- Inner wall and roof of a greased chain case in a carrier's hull; also carries a drive. 20 a year.
- Datum: ground at mid-vehicle; x to the tail, y right, z up.
- Nose and tail plates, 4 mm: outer faces through x, z (-1107, 615), (-1030, 440), (-760, 190) and (950, 190), (1107, 345).
- Hull side's inner face y -586; floor top z 194; wall's dry face y -350; roof's top z 530.
- Axles: x -498, 162, 822, z 318. Sprockets 191 across (middle 215) and idlers at x -360, 684 go in from the dry side.
- End openings: M6 covers.
- Middle opening: bearing plate, six M12 at x ±143, z -56, 37, 130 from the axle.
- Reducer at x 464, z 318: nose 100, flange 232 x 150 on the dry face, nut plate of the same size on the wet face, M12 at ±102, ±55; shifts -2 to +12 along x; chain pull 15.5 kN at y -406.
- Stiffener tabs 8 x 20: 90 either side of each axle, y -556. Pad tabs 20 x 12: at the idlers, against the side.
- Roof: M10 draw rods over the idlers, y -542; shelf M4 at x 290, 580, 862, y -405; clips M6 every 300, x -780 to 420, y -429; greasing hole.

Wall and roof are one 4 mm S355 sheet, laser cut and folded once along its 2.17 m length, so the case's upper inner edge has no seam to leak. The sheet's ends follow the nose and tail, and are welded there. Between the wall's top and the roof's underside the nose leans 4 mm further forward, so a bend and roof cut square at x -1059.5 would leave a 4 mm gap to weld. The bend's end therefore follows the nose's slant, and the roof runs on to x -1063.1, where its underside ends 0.4 mm short of the nose plate.

Each end window is 260 x 234 and sits 40 mm nearer the middle than its axle, so that the idler's axis lies within its width too. Seven 9 mm holes round it take rivet nuts for the cover. The middle window, 250 x 243, passes the 215 mm sprocket; 15 mm holes beside it locate M12 weld nuts.

The reducer's nose and bolts have slots with 14 mm of travel, which sets the motor chain. Its pull acts 56 mm beside the wall's face, and the 0.87 kN m of tilt that this brings to the 4 mm sheet is to be tested.

The bolts' slots reach 4.5 mm past the reducer's flange with a new chain, and 6.5 mm at either end of the travel. A nut plate of the flange's length, 232 mm, leaves them open there, and grease can get into the hull. The nut plate's designer is therefore asked to make it 256 mm long; it then laps every slot's end by at least 5.5 mm. It is longer than the middle window is wide, so it goes in end first. Its front end needs a notch at mid-height, 14 mm wide and 12 mm deep, for the M10 screw that sets the reducer: without it the screw would sit 12 mm further forward, and its head would bar the motor sprocket's way in.

Slots and edge notches with 0.4 mm of play locate stiffeners and idler pads for welding. The roof has 13 mm holes for the draw rods, tapped holes for shelf and clips, and a 70 mm greasing hole.

The model, in FreeCAD:

```python
"""Left chain wall."""

import math
import FreeCAD as App
import Part
from FreeCAD import Vector

DECK_Z = 725  # top face
DECK_X = 1110
DECK_T, DECK_BEND = 3, 4  # sheet, inside radius
UNDER_DECK = DECK_Z - DECK_T
HULL_Y = 590  # half width
HULL_T, HULL_BEND = 4, 8  # plate and inside radius
FLOOR_Z = 190  # ground clearance
HULL_X = DECK_X - DECK_T
HULL_IN = HULL_Y - HULL_T
HULL_TOP = UNDER_DECK - DECK_BEND
NOSE = [(-HULL_X, HULL_TOP), (-HULL_X, 615), (-1030, 440), (-760, FLOOR_Z)]
TAIL = [(950, FLOOR_Z), (HULL_X, 345), (HULL_X, HULL_TOP)]
WALL_Y, CASE_TOP = 350, 530  # inner wall and roof of the chain cases
ROOF_GAP = 0.4  # from the nose plate to the roof's underside, for the weld
STIFFENER_X = 90
STIFFENER_T = 8
TENON_L, TENON_IN, TENON_PLAY = 20, 30, 0.4  # stiffeners and idler pads stand in slots of floor and roof
WINDOW_L, WINDOW_H = 260, 234  # at the end axles
WINDOW_Z, WINDOW_STEP = 348, 620
RIVET_HOLE = 9
COVER_SCREWS = [(i * 147, z) for i in (-1, 1) for z in (-92, 21, 134)] + [(0, 134)]
MIDDLE_WINDOW_L, MIDDLE_WINDOW_Z = 250, (207, 450)
SUPPORT_SCREWS = [(i * 143, z) for i in (-1, 1) for z in (-56, 37, 130)]  # from the axle
WELD_NUT_HOLE = 15  # DIN 929 M12
OIL_HOLE, OIL_HOLE_Y = 70, 495  # in the roof, over the two long chains
TYRE_R = 318
AXLE_Z = TYRE_R
MIDDLE_X, AXLE_STEP = 162, 660
AXLE_X = {"front": MIDDLE_X - AXLE_STEP, "middle": MIDDLE_X, "rear": MIDDLE_X + AXLE_STEP}
WINDOW_X = [MIDDLE_X + e * WINDOW_STEP for e in (-1, 1)]
MOTOR_PITCH = 25.4  # ISO 606 16B-2, 106 kN
MOTOR_TEETH = 25
PINION_TEETH = 15
MOTOR_LINKS = 44
IDLER_STEP = AXLE_STEP - 138  # from the middle axle
IDLER_PAD_T = 12
SLIDE_T = 20
SLIDE_Y = HULL_IN - IDLER_PAD_T - SLIDE_T
DRAW_AT = 12
DRAW_HOLE = 11
DRAW_Y = SLIDE_Y - DRAW_AT
REDUCER_NOSE = 100
REDUCER_BOLTS = [(i * 102, j * 55) for i in (-1, 1) for j in (-1, 1)]
REDUCER_SLACK, REDUCER_TAKE_UP = 2, 12  # to join the chain; to take up 2% of wear
SHELF_SCREWS = [(x, -405) for x in (290, 580, 862)]
CLIP_SCREW = 15
LANE_Y = 444
ROOF_CLIPS = [(x, -LANE_Y) for x in (420, 120, -180, -480, -780)]


def shifted(points, t):
    """The line that runs t to the left of an open line."""
    line = [Vector(x, 0, z) for x, z in points]
    ways = [(b - a).normalize() for a, b in zip(line, line[1:])]
    lefts = [Vector(-w.z, 0, w.x) for w in [ways[0], *ways, ways[-1]]]
    return [p + (a + b) * (t / (1 + a.dot(b))) for p, a, b in zip(line, lefts, lefts[1:])]


def pitch_radius(pitch, teeth):
    return pitch / 2 / math.sin(math.pi / teeth)


def chain_links(pitch, far, large, small):
    """Pitches of a chain around two wheels that stand far apart."""
    rise = pitch_radius(pitch, large) - pitch_radius(pitch, small)
    on_wheels = (large + small) / 2 + (large - small) * math.asin(rise / far) / math.pi
    return on_wheels + 2 * math.sqrt(far ** 2 - rise ** 2) / pitch


def tensioned(pitch, large, small, links, slack, tight):
    """The setting at which a chain of so many links is just taut."""
    for _ in range(40):
        setting = (slack + tight) / 2
        if chain_links(pitch, setting, large, small) > links:
            tight = setting
        else:
            slack = setting
    return round(setting, 2)


MOTOR_STEP = tensioned(MOTOR_PITCH, MOTOR_TEETH, PINION_TEETH, MOTOR_LINKS, 250, 400)
MOTOR_X = MIDDLE_X + MOTOR_STEP
IDLER_X = [MIDDLE_X + e * IDLER_STEP for e in (-1, 1)]
STIFFENERS_X = [x + e * STIFFENER_X for x in AXLE_X.values() for e in (-1, 1)]


def wall_plate(points):
    """A plate of the wall's thickness, from its outline."""
    return Part.Face(Part.makePolygon(points + points[:1])).extrude(Vector(0, -HULL_T, 0))


def cross_edges(shape):
    """The edges that run through the wall's thickness."""
    return [e for e in shape.Edges if abs(e.CenterOfMass.y + WALL_Y + HULL_T / 2) < 0.1]


def wall_hole(x, z, d):
    return Part.makeCylinder(d / 2, HULL_T, Vector(x, -WALL_Y, z), Vector(0, -1, 0))


def wall_window(x, z, length, height):
    box = Part.makeBox(length, HULL_T, height, Vector(x - length / 2, -WALL_Y - HULL_T, z - height / 2))
    return box.makeFillet(15, cross_edges(box))


def wall_slot(x, z, step, d):
    a, b, r, y = x - step / 2, x + step / 2, d / 2, -WALL_Y
    wire = Part.Wire([
        Part.LineSegment(Vector(a, y, z + r), Vector(b, y, z + r)).toShape(),
        Part.Arc(Vector(b, y, z + r), Vector(b + r, y, z), Vector(b, y, z - r)).toShape(),
        Part.LineSegment(Vector(b, y, z - r), Vector(a, y, z - r)).toShape(),
        Part.Arc(Vector(a, y, z - r), Vector(a - r, y, z), Vector(a, y, z + r)).toShape(),
    ])
    return Part.Face(wire).extrude(Vector(0, -HULL_T, 0))


def roof_hole(x, y, d):
    return Part.makeCylinder(d / 2, HULL_T, Vector(x, y, CASE_TOP - HULL_T))


def roof_slot(x, y, length, width):
    return Part.makeBox(length, width, HULL_T, Vector(x - length / 2, y - width / 2, CASE_TOP - HULL_T))


def tenon_slots():
    """Slots for the stiffeners, and notches in the edge for the idler pads."""
    slots = [roof_slot(x, -(HULL_IN - TENON_IN), STIFFENER_T + TENON_PLAY, TENON_L + TENON_PLAY)
             for x in STIFFENERS_X]
    notches = [roof_slot(x, -HULL_IN, TENON_L + TENON_PLAY, 2 * IDLER_PAD_T + TENON_PLAY) for x in IDLER_X]
    return slots + notches


def roof_section(x, low):
    """Section of the roof and its bend, down to the wall's top."""
    y, z = -WALL_Y - HULL_T - HULL_BEND, CASE_TOP - HULL_T - HULL_BEND  # the bend's centre
    r, outer = HULL_BEND, HULL_BEND + HULL_T
    c = math.sqrt(0.5)
    line = [Vector(x, y, z + r), Vector(x, -HULL_IN, z + r), Vector(x, -HULL_IN, z + outer), Vector(x, y, z + outer)]
    foot = [Vector(x, y + outer, z), Vector(x, y + outer, low), Vector(x, y + r, low), Vector(x, y + r, z)]
    edges = [Part.LineSegment(a, b).toShape() for a, b in zip(line, line[1:])]
    edges.append(Part.Arc(line[-1], Vector(x, y + outer * c, z + outer * c), foot[0]).toShape())
    edges += [Part.LineSegment(a, b).toShape() for a, b in zip(foot, foot[1:])]
    edges.append(Part.Arc(foot[-1], Vector(x, y + r * c, z + r * c), line[0]).toShape())
    return Part.Face(Part.Wire(edges))


def chain_wall():
    """Wall and roof of the left chain case."""
    inner, knee = shifted(NOSE + TAIL, HULL_T), CASE_TOP - HULL_T - HULL_BEND
    (xa, za), (xb, zb) = [(p.x, p.z) for p in inner[1:3]]
    # Where the nose's inner face meets the wall's top and the roof's underside
    front, nose_at_roof = [xa + (xb - xa) * (za - z) / (za - zb) for z in (knee - 1, CASE_TOP - HULL_T)]
    roof_front, rear = nose_at_roof + ROOF_GAP, HULL_X - HULL_T

    wall = wall_plate([Vector(front, -WALL_Y, knee - 1),
                       *[Vector(p.x, -WALL_Y, p.z) for p in inner[2:-1]],
                       Vector(rear, -WALL_Y, knee - 1)])
    wall = wall.makeFillet(HULL_BEND + 1, [e for e in cross_edges(wall) if e.CenterOfMass.z < knee - 2])

    openings = []
    for x in WINDOW_X:
        openings.append(wall_window(x, WINDOW_Z, WINDOW_L, WINDOW_H))
        openings += [wall_hole(x + i, WINDOW_Z + j, RIVET_HOLE) for i, j in COVER_SCREWS]
    openings.append(wall_window(MIDDLE_X, sum(MIDDLE_WINDOW_Z) / 2,
                                MIDDLE_WINDOW_L, MIDDLE_WINDOW_Z[1] - MIDDLE_WINDOW_Z[0]))
    openings += [wall_hole(MIDDLE_X + i, AXLE_Z + j, WELD_NUT_HOLE) for i, j in SUPPORT_SCREWS]
    reducer_x = MOTOR_X + (REDUCER_TAKE_UP - REDUCER_SLACK) / 2
    openings.append(wall_slot(reducer_x, AXLE_Z, REDUCER_SLACK + REDUCER_TAKE_UP, REDUCER_NOSE + 1))
    openings += [wall_slot(reducer_x + i, AXLE_Z + j, REDUCER_SLACK + REDUCER_TAKE_UP, 13)
                 for i, j in REDUCER_BOLTS]
    wall = wall.cut(openings)

    roof = roof_section(roof_front, knee - 1).extrude(Vector(rear - roof_front, 0, 0))
    # the bend's end follows the nose's slant
    slant = [Vector(xa, -WALL_Y, knee - 1), Vector(front, -WALL_Y, knee - 1), Vector(xa, -WALL_Y, za)]
    roof = roof.cut(Part.Face(Part.makePolygon(slant + slant[:1])).extrude(Vector(0, -HULL_T - HULL_BEND, 0)))

    holes = tenon_slots()
    holes += [roof_hole(x, y, 4) for x, y in SHELF_SCREWS]  # M4
    holes += [roof_hole(x, y + CLIP_SCREW, 6) for x, y in ROOF_CLIPS]  # M6
    holes += [roof_hole(x, -DRAW_Y, DRAW_HOLE + 2) for x in IDLER_X]
    holes.append(roof_hole(MIDDLE_X, -OIL_HOLE_Y, OIL_HOLE))
    roof = roof.cut(holes)
    return wall.fuse(roof).removeSplitter()


result = chain_wall()
Part.show(result)
```
